Each drive wheel of a warehouse robot is pressed to the floor by an upright coil spring between two steel plates. This part locates the spring at each end.

- Spring: 36 mm outside diameter, 4.5 mm wire, closed ends. It must stand 92 mm long at rest.
- Plates: facing surfaces 100 mm apart, one plate 8 mm and the other 10 mm thick. Each has a 12.1 mm hole on the spring's axis, and nothing may stick out behind it.
- Spring and seats are dropped in through a 42 mm hole.
- Load: 445 N at rest, about 670 N at full bump. The lower plate swings 5.2 degrees each way about a pivot 165 mm to one side of the spring's axis and 90 mm below the plate's upper face, so it also shifts up to 9 mm sideways.
- The same part serves both ends; 240 are needed a year.

The gap settles the flange: (100 - 92) / 2 = 4 mm at each end. Its 39 mm diameter covers the whole spring and still passes the 42 mm hole.

A 25.5 mm plug stands 10 mm into the spring. The spring's bore is 27 mm, so 0.75 mm stays free all round. At 5.2 degrees the plug's tip leans 0.9 mm, but the end coil lies on the flange and leans with it. The bend and the sideways shift are spread over the coils above, and the plug reaches only the first of these: it may brush the acetal, but it doesn't bind. On the other side an 11.8 mm stub drops into the plate's hole. It is 7 mm long, less than the thinner plate.

The load is mild: 670 N on the ring between 27 and 36 mm, 445 mm², is 1.5 MPa. Acetal carries that and lets the coil's end shift without grease or squeak. All diameters share one axis, so the part is turned from bar, and 240 a year don't pay for a mould. Chamfers of 0.8 mm lead plug and stub in.

The part in CadQuery (millimetres):

```python
"""Spring seat."""

import cadquery as cq

SPRING_D = 36
SPRING_WIRE = 4.5
SEAT_T = 4

edge = 0.8
d = SPRING_D - 2 * SPRING_WIRE - 1.5

result = (
    cq.Workplane("XY")
    .circle(39 / 2)
    .extrude(SEAT_T)
    .faces("<Z or >Z")
    .edges()
    .chamfer(edge)
    # spring spigot
    .faces(">Z")
    .workplane()
    .circle(d / 2)
    .extrude(10)
    .faces(">Z")
    .edges()
    .chamfer(edge)
    # locating stem
    .faces("<Z")
    .workplane()
    .circle(11.8 / 2)
    .extrude(7)
    .faces("<Z")
    .edges()
    .chamfer(edge)
)
```
